We need the standing tube that takes cables up through a greased, turning robot joint and keeps the grease away from them.

Heights are from the face in the cast-iron base that the reducer is screwed to.
- Base: 52 mm H7 bore from −8 to −20; above it a groove of 69 mm diameter up to −4, leading to the grease drain; above that a recess of at least 77 mm diameter up to the face.
- Reducer: covers the recess, with a 70 mm bore. Grease comes down through that bore and must reach the groove.
- The reducer's input sleeve, 56 mm bore, spins round the tube at 1,140 rpm up to +84.
- Turret: lip seal for a 52 mm shaft, from +100 to +108; above it a 55 mm hole to +111.

Inside run lines of 15, 11, 8 and 8 mm, twisting by 170° either way. 1,500 a year.

The seal asks for 52 mm outside, and the spinning sleeve leaves 2 mm all round. I bore the tube to 44 mm. The four lines fill about a quarter of that, so they can twist freely, and a 4 mm wall remains.

It is turned from C45 and oiled. Steel can give the seal lip a smooth track, but not as turned: from +100 to +108 it is plunge-ground to Ra 0.2 to 0.8 µm, since spiral turning marks would wear the lip and carry grease past it.

The foot is 0.08 mm oversize for a press fit in the base. That keeps it from turning with the seal. Even in the largest H7 bore, 0.05 mm of squeeze presses with some 20 N/mm² over 9 mm of length; at a friction of 0.1 that holds about 75 N m, and the lip drags with less than 1 N m. A 76 mm collar lies in the recess, trapped by the reducer with 0.2 mm to spare, so the tube can't creep upward either.

That collar would also dam the grease. Three 6 mm holes on a 62 mm circle let it through: they fall inside the reducer's bore and over the groove.

The tube ends at +116, 8 mm above the seal. Its top 5.5 mm taper to 48 mm. A lip for a 52 mm shaft needs an end of about that size, or it can catch and fold when the turret is lowered; a short taper to 50 mm would leave the end 2 mm too wide. The taper starts 2.5 mm above the seal, so the lip runs on the full 52 mm. Both ends of the bore are chamfered for the cables' sake: the lower by 1.5 mm, the upper by only 1 mm, which leaves a 1 mm rim.

CAD program (FreeCAD, mm):

```python
"""Cable tube, upright. z = 0 is the underside of the base; the face that the brief measures from is at z = 66 (J1_FACE)."""

import math
import FreeCAD as App
import Part
from FreeCAD import Vector


def polar(radius, angle):
    return radius * math.cos(math.radians(angle)), radius * math.sin(math.radians(angle))


def ring(d, count, start=0):
    return [polar(d / 2, start + 360 * k / count) for k in range(count)]


def spin(profile):
    """Revolves a profile of (radius, height) about the z axis."""
    points = [Vector(r, 0, z) for r, z in profile]
    face = Part.Face(Part.makePolygon(points + points[:1]))
    return face.revolve(Vector(0, 0, 0), Vector(0, 0, 1), 360)


LEAD_IN = 0.6  # chamfer on seats and spigots

DECK_UNDER = 46
J1_FACE = 66
TUBE_D, TUBE_BORE, TUBE_COLLAR_D, TUBE_COLLAR, TUBE_TOP = 52, 44, 76, 4, 182  # the carrier traps the collar
DRAIN_HOLES = ring(62, 3, 90)


def chamfered(d, z, way):
    """The two points of an outer corner with a lead-in; way is +1 at the upper end."""
    return [(d / 2 - LEAD_IN, z), (d / 2, z - way * LEAD_IN)][::-way]


CABLE_TUBE_OUTSIDE = [*chamfered(TUBE_D + 0.08, DECK_UNDER + 2, -1), (TUBE_D / 2 + 0.04, J1_FACE - TUBE_COLLAR), (TUBE_COLLAR_D / 2, J1_FACE - TUBE_COLLAR), (TUBE_COLLAR_D / 2, J1_FACE - 0.2),
                      (TUBE_D / 2, J1_FACE - 0.2), (TUBE_D / 2, TUBE_TOP - 5.5), (TUBE_D / 2 - 2, TUBE_TOP)]  # the taper spreads the seal's lip
CABLE_TUBE_INSIDE = [(TUBE_BORE / 2 + 1.5, DECK_UNDER + 2), (TUBE_BORE / 2, DECK_UNDER + 3.5), (TUBE_BORE / 2, TUBE_TOP - 1), (TUBE_BORE / 2 + 1, TUBE_TOP)]
CABLE_TUBE_HOLES = [Part.makeCylinder(6 / 2, TUBE_COLLAR + 2, Vector(x, y, J1_FACE - TUBE_COLLAR - 1)) for x, y in DRAIN_HOLES]

tube = spin(CABLE_TUBE_OUTSIDE + CABLE_TUBE_INSIDE[::-1])
tube = tube.cut(CABLE_TUBE_HOLES)

result = tube
Part.show(result)
```
